Two equal end pieces shut a steel weight into a ring under the body of a pool cleaner. From the ring's end face, a PP spigot 31.8 mm across stands out 6 mm, inside a flat shoulder that reaches to the ring's 35 mm outside diameter. The weight, a bar of 28 mm diameter and 252 g, stands out 18.6 mm from the same face and shouldn't rattle far. The joint is permanent, lives in chlorinated water, and must hold the weight when the packed cleaner falls 0.8 m; the maker has a spin welder. Count on 60,000 a year.

A permanent joint to a round PP spigot suits a spin weld, so the cap is PP too and round throughout. Its bore is 31.9 mm, which lets it run on the spigot while it spins.

The rim carries the weld. An outer ridge, 0.5 mm wide at its crest, stands 0.6 mm proud and melts. The rim slopes away inward from it, and the melt that runs that way gathers there, out of sight. Nothing holds the melt back on the outside, so some comes out round the 35 mm edge as a bead, to be trimmed off after welding.

Outside, the cap matches the ring at 35 mm, with a 19 mm barrel and a 9 mm cone. The cone closes in just past the end of the bar and leaves it about 0.2 mm once the stock has melted, so the weight can't gather speed inside. The cone's wall is 1.8 mm at the tip and thins to 1.6 mm by the barrel, and a rounded corner joins it to the barrel. Whether the weld holds in the drop must be tested. The mould parts at the rim, and draft runs from there to the tip.

CAD program (FreeCAD, mm):

```python
"""Pod cap. Runs on a spigot of the body's ring while its rim is spin-welded to the shoulder, and shuts the ballast in.
The rim's outer ridge, beyond z = 0, melts, and the trap inside it takes what runs inward."""

import math
import FreeCAD as App
import Part
from FreeCAD import Vector

DRAFT = 1
WALL = 3
LEAD_IN = 0.5
POD_D = 35
POD_L = 52
POD_CONE = 9
POD_RING_L = 14
POD_SPIGOT_D = 31.8
POD_WALL = 1.8
POD_WELD_STOCK = 0.6


def tan(angle):
    return math.tan(math.radians(angle))


def corner_arc(before, corner, after, radius):
    """The arc that rounds a corner of the profile, from the side of before to the side of after."""
    a = (before - corner).normalize()
    b = (after - corner).normalize()
    half = a.getAngle(b) / 2
    setback = radius / math.tan(half)
    middle = corner + (a + b).normalize() * (radius / math.sin(half) - radius)
    return Part.Arc(corner + a * setback, middle, corner + b * setback)


r, bore, barrel = POD_D / 2, POD_SPIGOT_D / 2 + 0.05, (POD_L - POD_RING_L) / 2
lean, tip = barrel * tan(DRAFT), barrel + POD_CONE
slant = POD_WALL * math.hypot(r, POD_CONE) / r

rim = [
    Vector(bore, 0, POD_WELD_STOCK),
    Vector(bore + LEAD_IN, 0, POD_WELD_STOCK),
    Vector(r - LEAD_IN, 0, -POD_WELD_STOCK),
    Vector(r, 0, -POD_WELD_STOCK),
]
top, under = Vector(0, 0, tip), Vector(0, 0, tip - slant)
outer = corner_arc(rim[-1], Vector(r - lean, 0, barrel), top, WALL)
inner = corner_arc(under, Vector(bore - lean, 0, barrel - slant / 2), rim[0], 1)

profile = Part.Wire([
    Part.makePolygon([inner.EndPoint] + rim + [outer.StartPoint]),
    outer.toShape(),
    Part.makePolygon([outer.EndPoint, top, under, inner.StartPoint]),
    inner.toShape(),
])
cap = Part.Face(profile).revolve(Vector(0, 0, 0), Vector(0, 0, 1), 360)

result = cap
Part.show(result)
```
